In a damper's piston, a stack of thin discs closes the rebound ports and bends open under pressure. The disc next to the piston must also leave a small passage open at all times, so that slow movements are damped smoothly.

- The piston's face has a ring-shaped recess from 14.85 to 20.35 mm across, fed with oil at up to 200 bar.
- Other ports in the same face start at 22.6 mm across and must stay uncovered.
- Eight plain discs, 22 mm across and 0.3 mm thick, lie behind this one. All are clamped at the centre on an 8 mm plain shank.
- Permanent opening: 0.5 to 0.7 mm² in total, balanced about the axis.
- It bends with the stack at every stroke, in oil up to 100 °C.
- 20,000 are needed a year.

The opening is made by the disc's own thickness. Two opposite notches, each 1 mm wide in 0.3 mm strip, give 2 × 1 × 0.3 = 0.6 mm². The piston's face and the next disc close them above and below.

Each notch runs in from the rim to a radius of 8.3 mm. That is 1.9 mm inside the recess's outer edge, so a small shift of the disc doesn't change the flow.

The 22 mm outside diameter leaves a sealing land of 0.8 mm round the recess and stays 0.3 mm clear of the outer ports. An 8.1 mm hole centres it on the shank within 0.05 mm.

Hardened spring steel returns flat after bending. The disc is pierced, notched and blanked from strip, then tumbled to take the burr off the sealing edge.

The part in CadQuery (millimetres):

```python
"""Bleed disc."""

import cadquery as cq

PIN_M = 8
VALVE_HOLE = PIN_M + 0.1
INNER_CIRCLE = 17.6
DISC_T = 0.3
VALVE_DISC_D = 22
BLEEDS, BLEED_W = 2, 1  # notches in the piston's first disc


def tube(d, hole, length):
    return cq.Workplane("XY").circle(d / 2).circle(hole / 2).extrude(length)


def make_valve_disc():
    return tube(VALVE_DISC_D, VALVE_HOLE, DISC_T)


bleeds = (
    cq.Workplane("XY")
    .polarArray(VALVE_DISC_D / 2, 0, 360, BLEEDS)
    .slot2D(VALVE_DISC_D - INNER_CIRCLE + BLEED_W, BLEED_W)
    .extrude(DISC_T)
)

result = make_valve_disc().cut(bleeds)
```
